Two 7 mm leads run down one carbon rod of a picking robot, then leave it in a free loop about 410 mm long. Where they leave, a bought nylon clip must hold them off the rod. Datum: the axis of the rod's tube, 16 mm outside. The clip is 10 mm wide, and its M4 x 8 screw stands parallel to the tube, 28 mm from the axis; the clip takes up 2.4 mm of its length. The loop weighs about 0.1 kg and is shaken at up to 5 g, so it pulls with about 5 N in any direction. The tube may not be drilled or notched. This piece goes on from the tube's end, before the rod's end fittings. Dry, dusty hall; 200 a year.

Since the tube can't be drilled, the collar is bonded to it. An 8 mm thickness gives π x 16 x 8 = 400 mm² of glue, far more than 5 N on a 28 mm lever needs. The same 8 mm hold all of the M4 thread that the screw reaches, 5.6 mm.

The bore is 16.2 mm, which leaves 0.1 mm all round for glue, with a lead-in at one end for sliding it on.

The outline is a plain slot, 21 mm wide and 49 long, with one round end on the tube and the other on the screw. It leaves 2.4 mm of wall round the bore. I mill it from 6061 flat bar, turn it over and face it to thickness. At 200 a year a mould wouldn't pay, and aluminium holds a small thread through many lead changes.

The part in CadQuery (millimetres):

```python
"""Lead collar. It is bonded to the rod's tube, and carries the clip where the leads' free loop begins."""

import cadquery as cq

LEAD_IN = 0.5
SHANK_D = 21
TUBE_D = 16
GLUE_GAP = 0.2
COLLAR_T = 8
COLLAR_REACH = 28


def seat(d, depth):
    """A flat-bottomed bore with a lead-in."""
    return (
        cq.Workplane("XZ")
        .polyline([(0, 0), (0, -depth), (d / 2, -depth), (d / 2, -LEAD_IN), (d / 2 + LEAD_IN, 0)])
        .close()
        .revolve(360, (0, 0, 0), (0, 1, 0))
    )


collar = (
    cq.Workplane("XY")
    .pushPoints([(0, COLLAR_REACH / 2)])
    .slot2D(COLLAR_REACH + SHANK_D, SHANK_D, 90)
    .extrude(-COLLAR_T)
    .cut(seat(TUBE_D + GLUE_GAP, COLLAR_T))
    .pushPoints([(0, COLLAR_REACH)])
    .hole(4)
)

result = collar
```
